- The block joins two nitrogen tanks to everything that they feed, at 21 MPa. One is needed a year.
- Datum: the block's centre; x along the deck, y toward the valves, z toward the deck. All joints lie in one plane, 25 mm from the deck that carries the block.
- Deck: 20 mm thick, against the block's +z face. Two M6 screws come through it at x = −17 and +17 mm, y = +14 mm, and reach 10 mm into the block.
- Tank lines: two stainless tubes of 10 mm diameter, arriving from −y at x = −25 and +25 mm.
- Supply valve: a 10 mm stainless tube leaving toward +y at x = 0.
- Vent valve: a 10 mm stainless tube leaving toward +x.
- Charging hose from −x, and a pressure transducer from +y at x = −40 mm. Both have M14 × 1.5 studs with face seals to ISO 9974.
- The tube joints must not leak during months of storage. Hose and transducer must come off.

Four joints are permanent and two must open. The tubes are therefore welded into sockets, 10.1 mm wide and 10 mm deep, and the block is 304 stainless like them. The hose and the transducer get tapped M14 × 1.5 ports with 24 mm spot faces, 1 mm deep, for their seals.

I saw 140 mm from 50 mm square bar. Half of 50 mm puts the bores 25 mm from the deck without milling the deck face. A casting would need proving against leaks, for one block a year.

A 7 mm gallery runs from end to end, and 6 mm cross holes meet it from each side port. Every hole is straight and starts from an outside face. At least 21 mm of steel lies between the gallery and the long faces, so 21 MPa hardly stresses it. Two blind M6 holes in the deck face, 12 mm deep, hold the block; at least 11 mm of steel stays between them and the gallery.

The model, in FreeCAD:

```python
"""Header."""

import math
import FreeCAD as App
import Part
from FreeCAD import Vector


def tan(a):
    return math.tan(math.radians(a))


SOCKET = 10
SOCKET_D = 10.1
BLOCK = 50  # the block's height and width
HEADER_L, HEADER_INLET, HEADER_TAP = 140, 25, -40
BLOCK_SCREW = 17
GAS_THREAD, GAS_PITCH, GAS_DEPTH, GAS_BORE = 14, 1.5, 14, 7
SPOT_D, SPOT_DEPTH = 24, 1  # seal faces to ISO 9974-1


def lifted(places, by):
    return [(at + way * by, way) for at, way in places]


PITCH = {3: 0.5, 4: 0.7, 5: 0.8, 6: 1, 8: 1.25, 10: 1.5}


def holes(places, d, depth, pitch=0, pointed=False):
    """Like holes, each with its mouth at a place whose direction points out of the metal."""
    drilled = depth + 3 * pitch
    r = (d - pitch) / 2
    tools = []
    for at, way in lifted(places, 1):
        tools.append(Part.makeCylinder(d / 2, 1 + depth, at, -way))
        if pitch:
            tools.append(Part.makeCylinder(r, 1 + drilled, at, -way))
    if pointed:
        for at, way in lifted(places, -drilled):
            tools.append(Part.makeCone(r, 0, r / tan(59), at, -way))
    return tools


def tapped(places, size, depth):
    return holes(places, size, depth, PITCH[size])


def gas_way(places, d, depth):
    return holes(places, d, depth, pointed=True)


def gas_port(places, size=GAS_THREAD):
    return holes(places, size, GAS_DEPTH, GAS_PITCH, pointed=True)


def sockets(length, xs=(0,), ends=(-1, 1)):
    return [(Vector(x, end * length / 2, 0), Vector(0, end, 0)) for end in ends for x in xs]


def block_feet(*ys):
    return tapped([(Vector(x, y, BLOCK / 2), Vector(0, 0, 1)) for y in ys for x in (-BLOCK_SCREW, BLOCK_SCREW)], 6, 12)


HEADER_ENDS = [(Vector(end * HEADER_L / 2, 0, 0), Vector(end, 0, 0)) for end in (1, -1)]
HEADER_GAUGE = (Vector(HEADER_TAP, BLOCK / 2, 0), Vector(0, 1, 0))
HEADER_SEATS = lifted([HEADER_ENDS[1], HEADER_GAUGE], -SPOT_DEPTH)


def header_holes():
    lines = sockets(BLOCK, (-HEADER_INLET, HEADER_INLET), (-1,)) + sockets(BLOCK, ends=(1,))
    return (gas_port(HEADER_SEATS)
            + gas_way([HEADER_ENDS[0], *lines], SOCKET_D, SOCKET)
            + holes(HEADER_ENDS[:1], GAS_BORE, HEADER_L + 1)
            + holes([HEADER_GAUGE, *lines], GAS_BORE - 1, BLOCK / 2 - 1)
            + block_feet(14))


header = Part.makeBox(HEADER_L, BLOCK, BLOCK, Vector(-HEADER_L / 2, -BLOCK / 2, -BLOCK / 2))
for at, way in HEADER_SEATS:
    header = header.cut(Part.makeCylinder(SPOT_D / 2, SPOT_DEPTH, at, way))
for tool in header_holes():
    header = header.cut(tool)

result = header.removeSplitter()
Part.show(result)
```
